- A spring conductor in a relay: it takes 5 A from a flexible lead to a moving contact, and presses that contact on one of two fixed ones.
- Datum: the armature's hinge line; the blade rides on the armature, which swings 3°.
- Moving contact: 1.5 mm shank, 2.5 mm head, 19 mm in front of the line.
- Overtravel: about 0.17 mm against each fixed contact. Wanted force: 0.1 to 0.3 N.
- Plastic carrier: moulded round the blade from 7.65 to 3.35 mm in front, with the blade 2.3 mm above the line.
- Iron ears up to 1.4 mm in front of the line stand 1.5 mm high, with a film above them. The lead, 1.4 mm across, is soldered on behind, clear of them.
- The cover's roof is 5.3 mm behind the line.
- Two per relay: 1,000,000 a year.

Force and overtravel set the thickness. Phosphor bronze 0.25 mm thick and 3 mm wide, free for 11.35 mm, has a stiffness of 0.88 N/mm, so 0.17 mm gives 0.15 N. At 0.4 mm thick the force would be four times that, past the limit. Bending stress at the carrier is only 0.15 x 11.35 / 0.031 = 55 MPa, low for a spring that works at every operation.

The blade is cut and bent in a progressive die. The model shows it at rest, pressed back about 0.9° by the upper contact. The die must leave it straight from its tip to the first bend of the tail, 2.9 mm in front of the hinge line: formed as modelled, it would touch the upper contact without force.

Inside the carrier, a 1.0 mm hole lets the plastic lock through. Behind it the blade narrows to 2.4 mm and climbs at 40°, over the ears, then flattens to 17° so that the lead can be soldered at a 1.0 mm eye. The tail ends 2.4 mm behind the hinge line, short of the roof. Bends have an inside radius of 0.5 mm, twice the thickness.

The model, in CadQuery:

```python
"""Moving blade."""

import cadquery as cq
from math import asin, atan2, cos, degrees, sin

PIN_T = 0.5
NC_Y = 9.35
HINGE_X, HINGE_Y = 27.9, 4.5
SWING = 3.0  # the blades straighten, cross the gap, and bend against NO before the pole stops it
RIVET_X = -5.5
BLADE_T, BLADE_W, BLADE_Y, BLADE_R, BLADE_TIP, BLADE_ROOT = 0.25, 3.0, 2.3, 0.5, 2.1, -8.0
TAIL_X, TAIL_W, TAIL_LEGS, TAIL_ANGLES, TAIL_HOLE_D, TAIL_HOLE_AT = -2.9, 2.4, (3.5, 2.7), (40, 17), 1.0, 1.4
CONTACT_ARM = 19.0
CONTACT_SHANK = 1.5
FIXED_H = 0.95
MOVING_H = 1.05
HOLE_PLAY = 0.1  # rivets in their holes


def place(x, y, turn=0):
    """A location in the side view, turned about z."""
    return cq.Location((x, y, 0), (0, 0, 1), turn)


def position(location):
    """The x and y of a location."""
    return location.toTuple()[0][:2]


ARMATURE = place(HINGE_X, HINGE_Y, -SWING)
REST_Y = NC_Y - PIN_T / 2 - FIXED_H - MOVING_H / 2  # middle of the moving contact, against NC
BLADE_SPAN = CONTACT_ARM + BLADE_ROOT
ROOT = position(ARMATURE * place(BLADE_ROOT, BLADE_Y))
BLADE_FLEX = SWING - degrees(asin((REST_Y - ROOT[1]) / BLADE_SPAN))  # NC bends the blade back so far
BLADE_END = place(BLADE_ROOT, BLADE_Y, BLADE_FLEX) * place(-BLADE_SPAN, 0)
KNEE = place(TAIL_X, BLADE_Y, TAIL_ANGLES[0]) * place(TAIL_LEGS[0], 0, TAIL_ANGLES[1] - TAIL_ANGLES[0])
TAIL_EYE = KNEE * place(TAIL_HOLE_AT, 0)


def both_sides(half):
    """Corners (x, y, radius) of an outline that is symmetric about x, from those above it."""
    return [(x, -y, *r) for x, y, *r in half] + half[::-1]


def outline(corners):
    """A polygon; a third number rounds that corner."""
    points = [cq.Vector(x, y, 0) for x, y, *r in corners]
    face = cq.Face.makeFromWires(cq.Wire.makePolygon(points, close=True))
    for point, (x, y, *r) in zip(points, corners):
        if any(r):
            corner = min(face.Vertices(), key=lambda v: (v.Center() - point).Length)
            face = face.fillet2D(r[0], [corner])
    return cq.Sketch().face(face.outerWire())


def strip(points, thickness, radius):
    """The side view of a bent strip, from its middle line and inside radius."""
    headings = [atan2(y1 - y0, x1 - x0) for (x0, y0), (x1, y1) in zip(points, points[1:])]
    left, right = [], []
    for (x, y), a, b in zip(points, headings[:1] + headings, headings + headings[-1:]):
        reach = thickness / 2 / cos((b - a) / 2)
        dx, dy = -reach * sin((a + b) / 2), reach * cos((a + b) / 2)
        if a == b:  # a square end
            r_left, r_right = 0, 0
        elif b > a:
            r_left, r_right = radius, radius + thickness
        else:
            r_left, r_right = radius + thickness, radius
        left.append((x + dx, y + dy, r_left))
        right.append((x - dx, y - dy, r_right))
    return outline(right + left[::-1])


def blade_side(tip, end):
    """One side of the blade; it narrows to its tail inside the carrier."""
    return [(tip, BLADE_W / 2, 1.2), (RIVET_X + 0.7, BLADE_W / 2, 0.3), (RIVET_X + 1.2, TAIL_W / 2, 0.3), (end, TAIL_W / 2, 0.5)]


def hole(location, diameter):
    """A cutter through the strip at a location."""
    return cq.Workplane(obj=cq.Workplane("XZ").cylinder(1, diameter / 2).val().moved(location))


tip, end = position(BLADE_END * place(-BLADE_TIP, 0)), position(KNEE * place(TAIL_LEGS[1], 0))
path = [tip, (BLADE_ROOT, BLADE_Y), (TAIL_X, BLADE_Y), position(KNEE), end]
plan = (
    cq.Workplane("XZ", origin=(0, 10, 0))
    .placeSketch(outline(both_sides(blade_side(tip[0], end[0] + BLADE_T / 2))))
    .extrude(20)
)
blade = (
    cq.Workplane("XY", origin=(0, 0, -BLADE_W / 2))
    .placeSketch(strip(path, BLADE_T, BLADE_R))
    .extrude(BLADE_W)
    .intersect(plan)
    .cut(hole(BLADE_END, CONTACT_SHANK + HOLE_PLAY))
)
for location in (TAIL_EYE, place(RIVET_X, BLADE_Y)):  # solder eye, and key for the carrier
    blade = blade.cut(hole(location, TAIL_HOLE_D))

result = blade
```
